Four identical feet carry a hotplate stirrer on wet laboratory benches, so 32,000 are needed a year. Each sits in the metal lid under the unit, over one of the lid's screws.

- The lid's underside must stand 7.5 mm above the bench.
- The seat is a round hole in that underside, Ø9.4 at its mouth, Ø9 at its floor and 4.2 mm deep.
- A screw head, Ø5.6 and 2.4 mm high, stands in the middle of the seat's floor. It must never touch the bench, and bench water should not reach it.
- The lid's edge passes 8.5 mm from the seat's axis.
- One foot may carry 180 N, when a 25 kg vessel stands well off centre.
- The foot goes in by hand, stays in when the unit is lifted or slid, and comes out for service.
- It meets water and 70% ethanol.

The screw head in the seat can help to hold the foot. A hollow stem fits between head and seat wall: it is 2.1 mm thick where the gap is 1.7, so it is wedged tight without glue. Squeezed all round, it also keeps bench water from the screw.

The stem is Ø9.4 at the shoulder and Ø9.2 where the end's chamfer starts, slim enough to go home by hand. Rubber changes shape but hardly loses volume, and the screw head leaves 233 mm³ in the seat. The stem's 193 mm³ finds room there. With 0.8 mm more in diameter it would have 238 mm³, jam and hold the shoulder off the lid.

EPDM grips the bench and bears water and ethanol. The foot is compression moulded, parted at its shoulder.

The shoulder sets the 7.5 mm height. The stem stops 0.2 mm short of the seat's floor, so the shoulder bears first. At Ø14.5 the foot stays inside the lid's edge and bears on a ring of 95 mm²: 180 / 95 = 1.9 MPa. How far it sags under that load is to be tested.

The stem's end is chamfered to Ø8.8 so that it enters the seat, which narrows to Ø9. Its hollow runs down to 5.5 mm above the bench, which leaves 3.8 mm below the screw head.

The part in FreeCAD (millimetres):

```python
"""Foot."""

import FreeCAD as App
import Part
from FreeCAD import Vector

BASE_Z = 7.5
FOOT_D = 14.5
FOOT_SEAT_D = 9

r, seat = FOOT_D / 2, FOOT_SEAT_D / 2
points = [(0, 0), (r - 0.3, 0), (r, BASE_Z), (seat + 0.2, BASE_Z), (seat + 0.1, BASE_Z + 3.4), (seat - 0.1, BASE_Z + 4),
          (2.5, BASE_Z + 4), (2.4, BASE_Z - 2), (0, BASE_Z - 2), (0, 0)]  # the stem is wedged between its seat and the lid screw's head, with room for its rubber to flow
profile = Part.Face(Part.makePolygon([Vector(x, 0, z) for x, z in points]))
foot = profile.revolve(Vector(0, 0, 0), Vector(0, 0, 1), 360)
foot = foot.makeFillet(1.2, [e for e in foot.Edges if e.BoundBox.ZMax < 0.01])

result = foot
Part.show(result)
```
